Background: an open wooden coaster has a square frame filled with thin strips, and this is one side of that frame.

Requirements:
- Four equal sides make a frame 100 mm square outside, with square corners. It drops into a pocket 102 mm wide, so its size must hold while wood moisture moves between 6 and 10 percent.
- The infill is cut to suit the opening and as deep as the frame. It presses outwards into the inner corners and on the middle of each side.
- Vessels have feet up to 85 mm across; the largest must reach the frame.
- The foot stands at least 7 mm above the table. Six coasters are stacked, at no more than 10 mm each.
- It is picked up by its edges, gets wet and is wiped.
- 12,000 a year.

With the grain along each side, the frame's length hardly moves; only the two rail widths swell, about 0.2 mm in all over four points of moisture. That suits a pocket with 2 mm of play.

I take walnut, 9 mm wide and 8.5 mm deep. The opening is then 82 mm, so an 85 mm foot just reaches the rails, and the vessel stands clear of the table by more than the 7 mm asked.

The ends are mitred at 45 degrees. That hides the end grain and gives a glue face 9 x √2 = 12.7 mm long, less 0.4 mm at the rounded corner. The outer edges and the frame's corners are rounded 1 mm for the fingers; the inner edges stay square, so that the infill finishes flush.

One stick gives a whole frame. Its outer edges are rounded in the length, then the four rails are mitred apart in one loading, which keeps them equal. The mitres leave the frame's four upright corners sharp; these are sanded to their 1 mm radius once the frame is glued.

The part in CadQuery (millimetres):

```python
"""Rail. Frame rail along x, its rounded outer face on y = 0, mitred at both ends."""

import cadquery as cq

SIDE = 100
DEPTH = 8.5  # of rails and strips alike
RAIL_W = 9
EDGE_R = 1  # on the frame's outer edges and corners

mitred = (
    cq.Workplane("XY")
    .polyline(
        [
            (-SIDE / 2, 0),
            (SIDE / 2, 0),
            (SIDE / 2 - RAIL_W, RAIL_W),
            (-SIDE / 2 + RAIL_W, RAIL_W),
        ]
    )
    .close()
    .extrude(DEPTH, both=True)
)

rail = (
    cq.Workplane("XY")
    .box(SIDE, SIDE / 2, DEPTH, centered=(True, False, True))
    .edges()
    .fillet(EDGE_R)
    .intersect(mitred)
)

result = rail
```
